Between the two side plates of a robot's upper arm, just above the elbow, we need a tie that keeps them from sliding lengthwise against each other.

Datum: the elbow axis and the arm's middle.
- Plates: inner faces 54 mm to each side. Each has 5.5 mm holes 42 mm behind the axis, 109 and 173 mm above it.
- A cord loop runs upward 6.5 mm inside one plate. At 100 mm above the elbow its spans lie 20 mm ahead of the axis and 60 behind it; at 180 mm they lie 5 and 67 mm behind it. The tie must stand between them.

A side force of 200 N at the hand makes the plates slide with about 660 N. Dry, indoors, under covers. Keep it light, since the shoulder lifts it. 100 a year.

Sliding plates load the tie in its own plane, so it is a flat frame that stands parallel to the arm's front: 108 mm wide, 84 high and 10 thick. Milling it from 6061-T6 gives two true end faces, which set the plates' distance.

At 10 mm thick it stands between the cord's spans with about 11 mm to the nearer one. The thickness also leaves room round the two M5 threads in each end, which are 10 mm deep and drilled in a jig.

The middle does little, so a window of 80 x 60 mm opens it. What remains are upright legs of 14 mm and strips of 12 mm above and below. The strips are the weak place: each takes 330 N over half of its 80 mm, so 13.2 N m on 10 x 12² / 6 = 240 mm³ gives 55 MPa. Corners of 14 mm radius stiffen them where they bend most.

The part in build123d (millimetres):

```python
"""Arm web. x points to the rear and z up, from the shoulder's centre: the elbow axis lies at x = -61, z = -499, and y = 0 is the arm's middle."""

import math
from types import SimpleNamespace as Sizes
from build123d import *

ARM_PLATE_Y = (54, 62)
ARM_WEB = Sizes(x=-19, z0=-400, z1=-316, bolts=(-390, -326))
PITCH = {2: 0.4, 2.5: 0.45, 3: 0.5, 4: 0.7, 5: 0.8, 6: 1, 8: 1.25, 12: 1.75}
ADD = Mode.ADD
CUT = Mode.SUBTRACT
WAYS = {"+X": Vector(1, 0, 0), "-X": Vector(-1, 0, 0), "+Y": Vector(0, 1, 0), "-Y": Vector(0, -1, 0), "+Z": Vector(0, 0, 1), "-Z": Vector(0, 0, -1)}


def spot(axis, point, level):
    """A point of a view along an axis: (x, y) along Z, (x, z) along Y, (y, z) along X."""
    a, b = point[:2]
    return {"Z": Vector(a, b, level), "Y": Vector(a, level, b), "X": Vector(level, a, b)}[axis[-1]]


def tangents(circles):
    """Where a line that runs anticlockwise round circles (x, y, r) leaves each and meets the next; it passes outside one of negative r."""
    runs = []
    for (x0, y0, r0), (x1, y1, r1) in zip(circles, [*circles[1:], circles[0]]):
        a = math.atan2(y1 - y0, x1 - x0) - math.acos((r0 - r1) / math.hypot(x1 - x0, y1 - y0))
        runs.append((Vector(x0 + r0 * math.cos(a), y0 + r0 * math.sin(a)), Vector(x1 + r1 * math.cos(a), y1 + r1 * math.sin(a))))
    return runs


def belt_line(circles):
    runs, edges = tangents(circles), []
    for (a, b), (c, _), (_, _, r) in zip(runs, [*runs[1:], runs[0]], [*circles[1:], circles[0]]):
        edges += [Edge.make_line(a, b), *([Edge.make_tangent_arc(b, b - a, c)] if r else [])]
    return Wire(edges)


def hull(circles, grow=0):
    return Face(belt_line([(x, y, r + grow) for x, y, r in circles]))


def corner_circles(corners):
    """The circles that round the corners (x, y, r) of an anticlockwise polygon."""
    circles = []
    for before, corner, after in zip([corners[-1], *corners], corners, [*corners[1:], corners[0]]):
        p, r = Vector(*corner[:2]), corner[2] if len(corner) > 2 else 0
        a, b = (Vector(*before[:2]) - p).normalized(), (Vector(*after[:2]) - p).normalized()
        centre = p + (a + b).normalized() * r / math.sin(math.radians(a.get_angle(b)) / 2)
        circles.append((centre.X, centre.Y, math.copysign(r, b.cross(a).Z)))
    return circles


def outline(corners, grow=0):
    return hull(corner_circles(corners), grow)


def oblong(a0, a1, b0, b1, r=0):
    return outline([(a0, b0, r), (a1, b0, r), (a1, b1, r), (a0, b1, r)])


def laid(sketch, axis, level):
    return {"Z": Plane.XY.offset(level), "Y": Plane.XZ.offset(-level), "X": Plane.YZ.offset(level)}[axis] * sketch


def slab(sketch, start, end, axis="Z", mode=ADD):
    """Extrudes a sketch along an axis, from one level to another."""
    extrude(laid(sketch, axis, start), amount=end - start, dir=WAYS["+" + axis], mode=mode)


def half_section(steps):
    """A sketch for revolving, from corners (diameter, z) or (diameter, z, chamfer)."""
    corners, points = [Vector(s[0] / 2, 0, s[1]) for s in steps], []
    for before, p, after, step in zip([corners[-1], *corners], corners, [*corners[1:], corners[0]], steps):
        points += [p + (q - p).normalized() * step[2] for q in (before, after)] if len(step) > 2 else [p]
    return Face(Wire.make_polygon(points))


def sink(steps, at, way, level):
    """Cuts a stepped hole (diameter, depth) at each point, from a level along a way."""
    tool = Solid.revolve(half_section([(0, steps[0][1]), *steps, (0, steps[-1][1])]), 360, Axis.Z)
    add([tool.moved(Plane(spot(way, p, level), z_dir=WAYS[way]).location) for p in at], mode=CUT)


def tap_steps(m, depth):
    core = round(m - PITCH[m], 2) if m < 8 else round(m - PITCH[m] + 0.01, 1)
    return [(m, 0), (m, depth), (core, depth), (core, depth + 3 * PITCH[m])]


def tapped(m, at, way, level, depth, through=False):
    sink(tap_steps(m, depth)[: 2 if through else 4], at, way, level)


WEB_HOLES = [(ARM_WEB.x, z) for z in ARM_WEB.bolts]

w, y = ARM_WEB, ARM_PLATE_Y[0]
with BuildPart() as web:
    slab(oblong(-y, y, w.z0, w.z1, 2), w.x - 5, w.x + 5, "X")
    slab(oblong(14 - y, y - 14, w.z0 + 12, w.z1 - 12, 14), w.x - 5, w.x + 5, "X", CUT)
    for s in (1, -1):
        tapped(5, WEB_HOLES, "-Y" if s > 0 else "+Y", s * y, 10)

result = web.part
```
